Design the piece that carries a small robot arm on its deck and takes in the supply cable; 2,500 are needed a year. Heights are from the deck: four M6 screws at 45° to two 5 mm dowels, all on a 110 mm circle, hold it down, and an 88 mm joint barrel stands above with its 79.91 mm spigot reaching 7.7 mm down from 91.9 mm, with a 1 mm O-ring at its shoulder, ten radial M3 screws at 87.9 mm and a 3 mm clocking dowel at 86.4 mm. An 8 mm wide rubber band covers these screws and the dowel, on a seat 86 mm across round the top of the piece. An M16x1.5 gland enters at 16 mm, three M4 screws inside take earth, screen and a wire clip, and a 98 x 3 mm lid closes the underside with six M3 screws on an 88 mm circle and a 78 x 1.5 mm O-ring. The arm puts up to 56 N m of tipping and 56 N m of twist into it, indoors with splashes and dust.

Every main seat is round and on one axis, so I turn the foot from thick-walled 6061-T6 tube and anodise it, leaving the earthing spots bare. The outside runs from 128 mm at the deck up a cone to the joint's 88 mm.

The deck screws sit in 11 mm pockets with floors 15 mm up. Their inner edges lie at 49.5 mm radius, so a key passes straight down beside the 88 mm barrel. The pockets break out through the cone, and a bevel removes the sharp rims there.

A 3 mm lip receives the spigot, and its 1.4 mm chamfer squeezes the O-ring. Tipping stresses the lip by under 15 MPa, even with the screw holes. An inside ledge, 8 mm thick, gives the M4 screws full threads. The gland gets a flat 23 mm spot face in the skirt. The lid lies in a 3.5 mm recess, 0.5 mm clear of the deck, and a groove 1.15 mm deep squeezes its O-ring by 0.35 mm.

The model, in build123d:

```python
"""Foot."""

import math
from dataclasses import dataclass
from functools import cache
from build123d import *

SHOULDER_HEIGHT = 151.9
SLEEVE_WALL = 2.5
SEAM_GAP = 1
BAND_T = 1
LIP_T = 3
PRELOAD_GAP = 1  # the wave washer's room behind the shaft's front bearing
SEAL_GAP = 0.3
FLANGE_BOSS = 1.5
TUBE_STOP = 0.8
DOWEL_D = 3
SEAM_DOWEL_IN = 2.5
DOWEL_PRESS = 0.01  # a side: the hole that holds an ISO 2338 m6 dowel is reamed under size
WHEEL_T = 1
WASHER_T = 0.8
PIN_LIFT = 0.8
PLATE_T = 3
POST_H = 3
ENCODER_HUB_H = 5
READER_H = 2.1
READER_GAP = 0.5
BOARD_T = 1.6
O_RING_CORD = 1
O_RING_SQUEEZED = 0.75
O_RING_CHAMFER = 1.4
BEARINGS = {"6700": (10, 15, 4), "6802": (15, 24, 5), "6803": (17, 26, 5), "6804": (20, 32, 7)}
SHAFT_SEALS = {15: (21, 3), 17: (23, 3), 20: (28, 4)}  # shaft: outside and width
PITCH = {2: 0.4, 2.5: 0.45, 3: 0.5, 4: 0.7, 5: 0.8, 6: 1}
CLEARANCE = {2: 2.2, 2.5: 2.9, 3: 3.4, 4: 4.3, 6: 6.6}


def tan(degrees):
    return math.tan(math.radians(degrees))


def polar(r, angle, z=0):
    """A place at that radius and angle, with its x pointing outward."""
    return Rot(0, 0, angle) * Pos(r, 0, z)


def bolt_circle(r, count, z=0, start=0.5):
    return [polar(r, (k + start) * 360 / count, z) for k in range(count)]


@dataclass(eq=False)
class Size:
    """One size of joint. The origin is where its axis (z, toward the cap) crosses its side port's axis (x)."""

    name: str
    r: float  # barrel
    out: float  # to the mouth at the output
    port: float  # to the end of the side port
    band: float  # width of the seam band
    seam: tuple  # height and slant of the cap's seam
    top: tuple  # height, slant and edge radius of the cap's top
    cap_screws: tuple  # thread, length near the port, length opposite
    seam_screws: tuple  # thread, length, count
    gear: tuple  # catalogue size, radii of flexspline, the toothed ring's spigot, toothed ring and output bearing
    o_rings: tuple  # bores of the rings at brim, flange and seam
    stack: tuple  # widths of toothed ring, output bearing, flexspline brim, end plate and ledge
    gear_screws: tuple  # thread, length, count, circle's radius
    flange_screws: tuple  # the same
    motor: tuple  # radii of stator, rotor and rotor seat; stack and end turns
    bearings: tuple  # of the motor shaft: output side, motor side

    def __post_init__(self):
        self.gear_size, self.flex_r, self.pilot_r, self.spline_r, self.gear_r = self.gear
        self.stator_r, self.rotor_r, self.rotor_seat_r, self.iron, self.turns = self.motor
        self.front, self.rear = (BEARINGS[b] for b in self.bearings)
        self.lip_r = self.r - BAND_T
        self.socket_r = self.lip_r - LIP_T
        self.collar_r, self.mouth_r = self.r - 2, self.r - 1.7
        self.sleeve_r = self.stator_r + SLEEVE_WALL
        self.cam_seat_r = self.front[0] / 2 + 1
        self.o_ring_bore = dict(zip(("brim", "flange", "seam"), self.o_rings))
        self.o_ring_r = {which: (bore + O_RING_CORD) / 2 for which, bore in self.o_ring_bore.items()} | {"seam": self.socket_r + O_RING_SQUEEZED / 2}
        self.board_r, self.cap_screw_r, self.post_r = self.r - 4.5, self.r - 6.3, self.stator_r - 1.5
        self.z_lip = -self.out - SEAM_GAP
        self.z_spigot = self.z_lip - self.band + 0.3
        self.z_spline = self.z_lip + 6
        self.z_bearing, self.z_brim, self.z_end_plate, self.z_ledge, self.z_floor = (self.z_spline + sum(self.stack[:k]) for k in range(1, 6))
        self.z_front, self.z_cam = self.z_spline + 1 - self.front[2], self.z_spline + 1.5
        self.z_stator = self.z_end_plate + self.rear[2] + 2.5
        self.z_motor_end = self.z_stator + self.iron + 2 * self.turns
        self.z_rotor_top, self.z_wheel = self.z_motor_end - self.turns, self.z_motor_end + 2
        self.z_nut, self.clutch_spring = self.z_wheel + WHEEL_T + WASHER_T, self.z_wheel - WASHER_T - self.z_rotor_top
        self.z_pin = self.z_wheel + WHEEL_T + PIN_LIFT
        self.z_motor_ring = self.z_motor_end + 6.3
        self.z_plate = self.z_motor_end + 10
        self.z_board = self.z_plate + PLATE_T + POST_H
        self.z_output_ring = self.z_board + BOARD_T + READER_H + READER_GAP
        self.z_boss = self.z_spigot - FLANGE_BOSS
        self.z_tube_foot, self.z_tube_top = self.z_boss + TUBE_STOP, self.z_output_ring + ENCODER_HUB_H + 0.2
        self.z_front_seal = self.z_front - PRELOAD_GAP - SHAFT_SEALS[self.front[0]][1]
        self.z_rear_seal = self.z_end_plate + self.rear[2] + SEAL_GAP + SHAFT_SEALS[self.rear[0]][1]


LARGE = Size("Large", r=44, out=59, port=59.85, band=8, seam=(31, 20), top=(54, 5, 8), cap_screws=(3, 16, 30), seam_screws=(3, 8, 10),
             gear=(17, 22, 24.5, 30, 40), o_rings=(65, 46, 79), stack=(6.5, 16.5, 3, 3, 5.5), gear_screws=(3, 30, 12, 37), flange_screws=(3, 20, 12, 27),
             motor=(30, 17, 9, 16, 3.5), bearings=("6803", "6804"))
FOOT_R, FOOT_SKIRT, FOOT_H = 64, 18, SHOULDER_HEIGHT + LARGE.z_lip
FOOT_BOLT_R, FOOT_POCKET_D, FOOT_BOLT_SEAT = 55, 11, 15
FOOT_SLOPE = math.degrees(math.atan2(FOOT_R - LARGE.r, FOOT_H - LARGE.band - FOOT_SKIRT))
FOOT_MOUTH = ((0.2, 2, 40, 12.5, 3.5), (-1.5, 5, 33.4, 9.8, 3))
FOOT_RECESS = 3.5
FOOT_RECESS_R = 49.5
FOOT_PLATE_SCREW_R = 44
FOOT_SEAL_R = 39
FOOT_GROOVE_W = 2
FOOT_GROOVE_DEPTH = 1.15
FOOT_BORE_R, EARTH_LEDGE_R, EARTH_LEDGE_Z, EARTH_LEDGE_T = 38, 28, 28, 8
LEDGE_SCREW_R = 33
LEDGE_ANGLES = (-10, 25, 180)
GLAND_ANGLE, GLAND_Z, GLAND_SEAT, GLAND_SPOT_D, GLAND_THREAD, GLAND_PITCH = 90, 16, 61, 23, 16, 1.5


def section(*corners, rounds=()):
    """Half section to revolve about z. A corner is (r, z) or (r, z, chamfer); rounds are (corner's index, radius)."""
    with BuildSketch(Plane.XZ) as sketch:
        Polygon(*[c[:2] for c in corners], align=None)
        for c in corners:
            if len(c) == 3:
                chamfer(sketch.vertices().sort_by_distance((*c[:2], 0))[0], c[2])
        for k, radius in rounds:
            fillet(sketch.vertices().sort_by_distance((*corners[k], 0))[0], radius)
    return sketch.sketch


def annulus(r0, r1, z0, z1):
    return section((r0, z0), (r1, z0), (r1, z1), (r0, z1))


@cache
def ring(r0, r1, z0, z1):
    with BuildPart() as part:
        revolve(annulus(r0, r1, z0, z1))
    return part.part


def drill_depth(d, depth):
    return depth + 3 * PITCH[d]


@cache
def tapped(d, depth):
    """A blind tapped hole from the origin down, with its tap drill and point."""
    core, deep = (d - PITCH[d]) / 2, drill_depth(d, depth)
    with BuildPart() as hole:
        revolve(section((0, 0), (0, -deep - 0.6 * core), (core, -deep), (core, -depth), (d / 2, -depth), (d / 2, 0)))
    return hole.part


@cache
def countersunk(d, depth):
    """The seat of an ISO 10642 screw, from the origin down."""
    head, r = 1.12 * d, d / 2 + 0.1
    with BuildPart() as hole:
        revolve(section((0, 0.1), (0, -depth), (r, -depth), (r, r - head), (head + 0.1, 0.1)))
    return hole.part


def seam_holes(j, r, seam=Pos()):
    return [seam * p * Rot(0, 90, 0) for p in bolt_circle(r, j.seam_screws[2], -j.band / 2)]


def seam_dowel(j, seam=Pos()):
    """Pressed into the lip, under the band; it stands into the socket, so that the spigot goes in at one angle only."""
    return seam * Pos(j.lip_r, 0, SEAM_DOWEL_IN - j.band) * Rot(0, 90, 0)


def dowel_hole(depth):
    return ring(0, DOWEL_D / 2 - DOWEL_PRESS, -depth, 0)


GLAND_PLACE = polar(GLAND_SEAT, GLAND_ANGLE, GLAND_Z) * Rot(0, 90, 0)
FLIP = Rot(180, 0, 0)
FOOT_DOWELS = [polar(FOOT_BOLT_R, a) for a in (0, 180)]  # 5 H7 x 8
FOOT_MOUTH_PLACE = Pos(FOOT_BOLT_R, 0, FOOT_SKIRT + (FOOT_R - FOOT_BOLT_R) / tan(FOOT_SLOPE)) * Rot(0, 90 - FOOT_SLOPE, 0)
LEDGE_HOLES = EARTH_PLACE, SCREEN_PLACE, WIRE_CLIP_PLACE = [polar(LEDGE_SCREW_R, a, EARTH_LEDGE_Z) * FLIP for a in LEDGE_ANGLES]


def foot_plate_holes(z):
    return [p * FLIP for p in bolt_circle(FOOT_PLATE_SCREW_R, 6, z, start=0)]


@cache
def mouth_bevel():
    """It breaks the rim of a bolt pocket, and cuts the lower lip back to where it is sound. Its z stands square to the cone, its x points down it."""
    with BuildPart() as bevel:
        for high, shift, length, width, end_r in FOOT_MOUTH:
            flank_r = ((length / 2 - end_r) ** 2 + width ** 2 / 4 - end_r ** 2) / (width - 2 * end_r)
            with BuildSketch(Plane(Pos(shift, 0, high))) as oval:
                with Locations((0, flank_r - width / 2)):
                    Circle(flank_r)
                with Locations((0, width / 2 - flank_r)):
                    Circle(flank_r, mode=Mode.INTERSECT)
                fillet(oval.vertices(), end_r)
        loft(ruled=True)
    return bevel.part


j, ledge_top = LARGE, EARTH_LEDGE_Z + EARTH_LEDGE_T
with BuildPart() as foot:
    revolve(section((FOOT_RECESS_R, 0), (FOOT_R, 0, 0.5), (FOOT_R, FOOT_SKIRT), (j.r, FOOT_H - j.band), (j.lip_r, FOOT_H - j.band), (j.lip_r, FOOT_H),
                    (j.socket_r, FOOT_H, O_RING_CHAMFER), (j.socket_r, ledge_top), (EARTH_LEDGE_R, ledge_top, 1), (EARTH_LEDGE_R, EARTH_LEDGE_Z, 0.5),
                    (FOOT_BORE_R, EARTH_LEDGE_Z), (FOOT_BORE_R, FOOT_RECESS), (FOOT_RECESS_R, FOOT_RECESS), rounds=[(2, 60)]))
    revolve(annulus(FOOT_SEAL_R, FOOT_SEAL_R + FOOT_GROOVE_W, FOOT_RECESS, FOOT_RECESS + FOOT_GROOVE_DEPTH), mode=Mode.SUBTRACT)
    with Locations(*bolt_circle(FOOT_BOLT_R, 4, FOOT_H)):
        CounterBoreHole(CLEARANCE[6] / 2, FOOT_POCKET_D / 2, FOOT_H - FOOT_BOLT_SEAT)
    with Locations(*(turn * FOOT_MOUTH_PLACE for turn in bolt_circle(0, 4))):
        add(mouth_bevel(), mode=Mode.SUBTRACT)
    with Locations(*FOOT_DOWELS):
        add(ring(0, 2.5, 0, 8), mode=Mode.SUBTRACT)
    with Locations(*foot_plate_holes(FOOT_RECESS)):
        add(tapped(3, 6), mode=Mode.SUBTRACT)
    with Locations(*LEDGE_HOLES):
        add(ring(0, 2, -EARTH_LEDGE_T, 0), mode=Mode.SUBTRACT)
    with Locations(GLAND_PLACE):
        for r, z0, z1 in ((GLAND_SPOT_D / 2, 0, 5), (GLAND_THREAD / 2, -11, 0), ((GLAND_THREAD - GLAND_PITCH) / 2, -25, 0)):
            add(ring(0, r, z0, z1), mode=Mode.SUBTRACT)
    with Locations(*seam_holes(j, j.lip_r, Pos(0, 0, FOOT_H))):
        add(countersunk(j.seam_screws[0], LIP_T + 1), mode=Mode.SUBTRACT)
    with Locations(seam_dowel(j, Pos(0, 0, FOOT_H))):
        add(dowel_hole(LIP_T + 1), mode=Mode.SUBTRACT)

result = foot.part
```
